This link carries the push of a toothed slider down to the cuff on a finger's middle phalanx, reaching round the front leg of the slider's housing.

It has three joints. Put the datum at the slider's eye:
- Slider's horn: 2.8 mm thick, with a 2.1 mm hole, at (0, 0).
- Guiding stay: 2.5 mm thick, with a 2.1 mm hole, at (0, -19).
- Cuff pin: 2 mm, at (17.7, 25.8). The cuff's lugs are 8.4 mm apart.

Hardened 2.03 mm dowels, 6 mm long, are to hand for the first two joints. The link passes between housing cheeks 8.3 mm apart, and the leg it goes round lies on the straight line from slider to cuff pin, so keep that line free.

In use the cuff pushes back with 10 N across the finger. With a stiff finger it can be 100 N. The link is wiped with disinfectant. We build 400 a year.

Since the straight line is taken, the link is a band curved at 19 mm radius through 111°, with a straight tail for the stay. It is 7 mm thick, which leaves 0.65 mm to each cheek and 0.7 mm to each lug.

Horn and stay both sit in the middle of the link, so one 3 mm slit serves both. It is open along the whole tail, where a side cutter reaches it, and leaves two ears of 2 mm. The dowels press into 2.0 mm holes in the ears and turn in the neighbours' holes. The cuff's pin has a 2.1 mm hole.

The weakest section is at the slider's eye: two ears, 5 mm wide, less the hole. The cuff's pin is 31 mm away, so 100 N gives at most 3.1 N m there, or about 200 MPa. 6061-T6 yields at 240 MPa or more.

Outline, holes and slit are milled from plate in one set-up. The back is then faced off, and the link is anodised.

CAD program (build123d, mm):

```python
"""Cuff link. Its tail is slit from end to end, for the slider's horn and the stay."""

import math
from build123d import *

FOOT_R = 2.1
SLOT_W = 2.1
CUFF_LINK_R, CUFF_LINK_SWEEP, CUFF_LINK_W = 19, 111, 5
CUFF_LINK_TAIL, CUFF_LINK_CROTCH = 19, 5
LINK_DOWEL_SEAT = 2
FORK_W = 7
FORK_GAP = 3


def polar(radius, angle):
    return Vector(radius * math.cos(math.radians(angle)), radius * math.sin(math.radians(angle)))


LINK_TAIL, LINK_FOOT = Vector(0, -CUFF_LINK_TAIL), Vector(0, CUFF_LINK_R) + polar(CUFF_LINK_R, CUFF_LINK_SWEEP - 90)  # the cuff link's ends, from its eye on the slider


def round_at(sketch, points, radius):
    """The corners of a sketch that lie nearest to the points, for a fillet."""
    return [sketch.vertices().sort_by_distance(Vector(p))[0] for p in points], radius


def cuff_link_outline():
    """A band that curves round the front leg of the housing, between the cheeks, and a tail for the stay."""
    half = CUFF_LINK_W / 2
    with BuildSketch() as outline:
        with BuildLine(mode=Mode.PRIVATE):
            band = JernArc((0, 0), (1, 0), CUFF_LINK_R, CUFF_LINK_SWEEP)
        SlotArc(band, CUFF_LINK_W)
        SlotCenterPoint(LINK_TAIL / 2, LINK_TAIL, CUFF_LINK_W)
        fillet(*round_at(outline, [(half, -half)], FOOT_R))
    return outline.sketch


outline = cuff_link_outline()
with BuildPart() as part:
    extrude(outline, FORK_W / 2, both=True)
    with Locations((CUFF_LINK_CROTCH, 0)):
        Box(2 * CUFF_LINK_W, 3 * CUFF_LINK_TAIL, FORK_GAP, align=(Align.MAX, Align.CENTER, Align.CENTER), mode=Mode.SUBTRACT)
    with Locations((0, 0), LINK_TAIL):
        Hole(LINK_DOWEL_SEAT / 2, FORK_W)
    with Locations(LINK_FOOT):
        Hole(SLOT_W / 2, FORK_W)

result = part.part
```
